Design the piece that fastens a toothed belt to the moving head of a laser cutter. The belt is an HTD 3M, 15 mm wide, with a back 1.4 mm thick. It is cut to length, and its two ends meet at the head, so one piece must hold both. The motor can pull with 240 N in either direction.

The smooth back of the belt lies against a flat upright post, 50 mm wide. The post has four M3 threads, 20 mm apart along the belt and 24 mm apart in height, centred on it. The teeth face away from the post. Another part overhangs 19.5 mm above the belt's centre. Owners will replace the belt themselves. We make 100 machines a year.

Friction alone would let a smooth steel-cord belt creep, so the plate holds it by its teeth. It is a 50 x 32 x 6 mm block of 6061 with fifteen grooves across it at 3 mm pitch, each 2 mm wide and 1.3 mm deep. Each belt end gets seven of them, so a tooth carries about 240 / 7 = 34 N.

The blank is laser-cut, then drilled and grooved on the mill. At 100 a year that needs no special tool.

The length matches the post, and the 32 mm height stays 3.5 mm below the part above. The four 3.4 mm holes lie 12 mm above and below the centre, so the screws pass outside the 15 mm belt and never cut it. Under the grooves 4.7 mm of metal remains to spread the clamping force. With four screws out, both belt ends come free.

The part in CadQuery (millimetres):

```python
"""X grip plate."""

import cadquery as cq

CLEAR = {3: 3.4, 4: 4.5, 5: 5.5, 6: 6.6, 8: 9, 10: 11}
HTD3 = (3, 0.38, 1.4, 1.9, 1.3)
GRIP_T = 6
X_POST_W = 50
X_GRIP_SCREWS = (20, 24)

X_GRIP = (X_POST_W, 32, X_GRIP_SCREWS, 3, 15, HTD3[0], 2, HTD3[4])


def grip_blank(length, width):
    return (
        cq.Workplane("XY", origin=(0, 0, -GRIP_T))
        .box(length, width, GRIP_T, centered=(True, True, False))
        .edges("|Z")
        .fillet(1)
    )


def grip_plate(length, width, screws, m, count, pitch, groove, depth):
    """The plate whose grooves take the teeth of both ends of the belt."""
    return (
        grip_blank(length, width)
        .faces(">Z")
        .workplane(origin=(0, 0, 0))
        .rarray(pitch, 1, count, 1)
        .rect(groove, width)
        .cutBlind(-depth)
        .faces(">Z")
        .workplane(origin=(0, 0, 0))
        .rect(*screws, forConstruction=True)
        .vertices()
        .hole(CLEAR[m])
    )


result = grip_plate(*X_GRIP)
```
